Between neighbouring barrels of a robot arm, 115 to 116 mm across, lies a groove 12 mm wide. Its floor is a metal clamp 113 mm across, whose screws must be reachable for service. We need a cover that closes the groove against dust and splashes to IP54 and hides the clamp from hands. At half of the seams one side of the groove is a PTFE face that turns against the cover at up to 180°/s; at the others both sides stand still. The cover goes on after the clamp is tightened, with the barrels already joined, or waits on a barrel beforehand. Each arm has six such seams, which makes 36,000 a year.

An endless rubber band does the job with no fastener: it waits on the barrel and is rolled into the groove once the clamp is tight. NBR takes the stretch easily, since 112.2 mm drawn over 116 mm is 3.4%.

The bore is moulded 0.8 mm smaller than the clamp, so the ring grips it. The width is moulded at 12.5 mm for the 12 mm groove. That presses 0.25 mm against each side, which seals the still faces and keeps a light touch on the turning PTFE.

The wall is 1.9 mm. Seated, the ring stands about 0.5 mm proud of a 116 mm barrel, and its outer corners are rounded by 0.6 mm. A plain section like this suits compression moulding.

The part in CadQuery (millimetres):

```python
"""Large flat ring."""

import cadquery as cq

RING_STRETCH, RING_SQUEEZE = 0.4, 0.25  # the rubber flat rings are drawn as moulded: so much under their seat, and over their gap at each side
CLAMP_R = 56.5

ring_w = 12
ring_r = 58
ring_bore_r = CLAMP_R - RING_STRETCH

half = ring_w / 2 + RING_SQUEEZE

result = (
    cq.Workplane("XY")
    .circle(ring_r)
    .circle(ring_bore_r)
    .extrude(half, both=True)
    .faces("|Z")
    .edges(cq.selectors.RadiusNthSelector(-1))
    .fillet(0.6)
)
```
